In our pipette a 2.54 mm steel piston slides through a fixed O-ring at the top of the cylinder. We need the part that keeps this O-ring in its recess and gives the return spring a seat.

Take the shoulder round the recess as zero. The recess is 4.25 mm across and 2.3 deep, flared to 4.75 over its top 0.7 mm. The O-ring, 2.5 × 1, lies at the bottom and should have 0.1 to 0.15 mm more height than its cord. Above the shoulder is a well 8.3 mm across.

The spring has 0.6 mm wire and is 7.6 mm outside. It presses down with 3.9 N at rest and 6.1 N at full stroke. The piston travels up to 13.5 mm and drags on the O-ring with an estimated 1.2 N. The push rod comes down to 23.8 mm above the shoulder.

Ethanol vapour reaches the part, and it is steamed at 121 °C for 20 minutes. Quantity: 20,000 a year.

The spring always presses harder than the O-ring can lift, 3.9 N against 1.2 N, so this bush needs no thread or glue. It lies loose on the shoulder and comes out for cleaning.

It is moulded in PVDF, which stands both steam and ethanol vapour. The 8 mm flange, 1.3 thick, has 0.15 mm of room each side in the well. Below it a 4.15 mm plug reaches 1.17 mm into the recess and leaves 1.13 for the 1 mm cord. The squeezed cord bulges, so little of that play remains and the ring hardly shifts when the piston reverses.

Above the flange a 6 mm spigot, 2.5 high, stands inside the spring with 0.2 mm each side and centres it. The through bore is 2.7 mm. That leaves 0.08 mm round the piston, so the O-ring does the sealing and the bush adds little drag.

The model, in FreeCAD:

```python
"""Seal bush."""

import FreeCAD as App
import Part
from FreeCAD import Vector

GLAND_Z = 31.4
BUSH_Z = 33.7
GLAND_D = 4.25
GLAND_W = 1.13
GUIDE_D = 2.7
FLANGE_D, BUSH_T, SPIGOT_D, SPIGOT_L = 8, 1.3, 6, 2.5  # the return spring's seats

nose_l = BUSH_Z - GLAND_Z - GLAND_W

flange = Part.makeCylinder(FLANGE_D / 2, BUSH_T)
spigot = Part.makeCylinder(SPIGOT_D / 2, BUSH_T + SPIGOT_L)
nose = Part.makeCylinder(GLAND_D / 2 - 0.05, nose_l, Vector(0, 0, -nose_l))
guide = Part.makeCylinder(GUIDE_D / 2, 10, Vector(0, 0, -5))

bush = flange.multiFuse([spigot, nose]).removeSplitter()
bush = bush.cut(guide).removeSplitter()

result = bush
Part.show(result)
```
